A sensor jaw, 29 mm long, has a circuit board bonded in a pocket that opens downward. Its cover must keep dust out and come off for service with one screw. Datum: middle of the jaw's underside, x along the jaw, heights upward.

- Underside: a rebate 11 mm wide and 0.5 mm deep over the whole length. Nothing may stand below the jaw.
- End at x −14.5: a recess 11 mm wide and 1 mm deep, open at the bottom, reaching up to 7.5 mm, with 2 mm upper corners.
- In both side walls of that recess: notches, 12 mm across the pair, 1.5 mm high, centred at 2.2 mm, open to the end face.
- Screw: countersunk M2 at x −9.6, head 3.5 mm across and 0.8 mm deep. The jaw is countersunk below the rebate.
- Clean-room air, alcohol wiping.
- Make 300 a year.

One screw needs a partner, and the notches offer it. I fold the sheet up into the end recess and give the flap two tabs, 11.8 mm across and 0.8 mm high. The cover slides in along the jaw, the tabs enter the notches and keep that end from dropping, and the screw stops it from sliding back.

The material is 0.5 mm stainless 304, flush with the rebate, laser cut and bent once with an inside radius of one thickness. It needs no paint that could flake.

The width is 10.5 mm, which leaves 0.25 mm a side. The flap ends 0.35 mm below the recess's top, and the tabs have 0.35 mm above and below, because these heights pass through the bend and vary with it. The screw's head is deeper than the sheet, so below the 3.6 mm countersink a 2.9 mm hole lets its tip reach on into the jaw.

The far end, 24 mm from the screw, is held only by the sheet's stiffness.

CAD program (OpenSCAD, mm):

```openscad
// Lower cover. Origin in the middle of its underside; the flap stands at -x, and its two tabs hook into the jaw.

$fn = 96;

BLOCK_H = 24;
MID_Z = BLOCK_H / 2;
JAW_L = 29;
JAW_W = 12;
JAW_H = 8;
SLOT = 5;
SLOT_Z = MID_Z - SLOT / 2;
YOKE_BOTTOM = SLOT_Z - JAW_H;
COVER_T = 0.5;
REBATE_W = 11;
RECESS_TOP = SLOT_Z - 0.5;
RECESS_R = 2;
FLAP_PLAY = 0.25;
BEND_PLAY = 0.35;  // for sizes that pass through its bend
FLAP_W = REBATE_W - 2 * FLAP_PLAY;
FLAP_TOP = RECESS_TOP - BEND_PLAY;
TAB_Z = YOKE_BOTTOM + 2.2;
TAB_H = 0.8;
TAB_SPAN = JAW_W - 0.2;
COVER_SCREW_X = -9.6;
COVER_SINK_D = 3.6;
COVER_HOLE_D = 2.9;
eps = 0.01;

flap_h = FLAP_TOP - YOKE_BOTTOM;

// Points of the bend, about its centre
function bend(r, from, to, steps = 24) = [
    for (i = [0 : steps])
        let (a = from + (to - from) * i / steps)
        [2 * COVER_T - JAW_L / 2 + r * cos(a), 2 * COVER_T + r * sin(a)]
];

// Side view of the bent sheet
module sheet() {
    polygon(concat(
        [[JAW_L / 2, 0]],
        bend(2 * COVER_T, 270, 180),
        [[-JAW_L / 2, flap_h + eps], [COVER_T - JAW_L / 2, flap_h + eps]],
        bend(COVER_T, 180, 270),
        [[JAW_L / 2, COVER_T]]
    ));
}

// End view: the flap with its tabs
module flap() {
    r = RECESS_R - FLAP_PLAY;
    hull() {
        translate([-FLAP_W / 2, -eps])
            square([FLAP_W, eps]);
        for (side = [-1, 1])
            translate([side * (FLAP_W / 2 - r), flap_h - r])
                circle(r);
    }
    translate([0, TAB_Z - YOKE_BOTTOM])
        square([TAB_SPAN, TAB_H], center = true);
}

module screw_hole() {
    sink_h = (COVER_SINK_D - COVER_HOLE_D) / 2;
    translate([0, 0, -eps]) {
        cylinder(h = COVER_T + 2 * eps, d = COVER_HOLE_D);
        cylinder(h = sink_h + eps, r1 = COVER_SINK_D / 2 + eps, r2 = COVER_HOLE_D / 2);
    }
}

difference() {
    intersection() {
        rotate([90, 0, 0])
            linear_extrude(JAW_W, center = true)
                sheet();
        rotate([90, 0, 90])
            linear_extrude(JAW_L + 2 * eps, center = true)
                flap();
    }
    translate([COVER_SCREW_X, 0, 0])
        screw_hole();
}
```
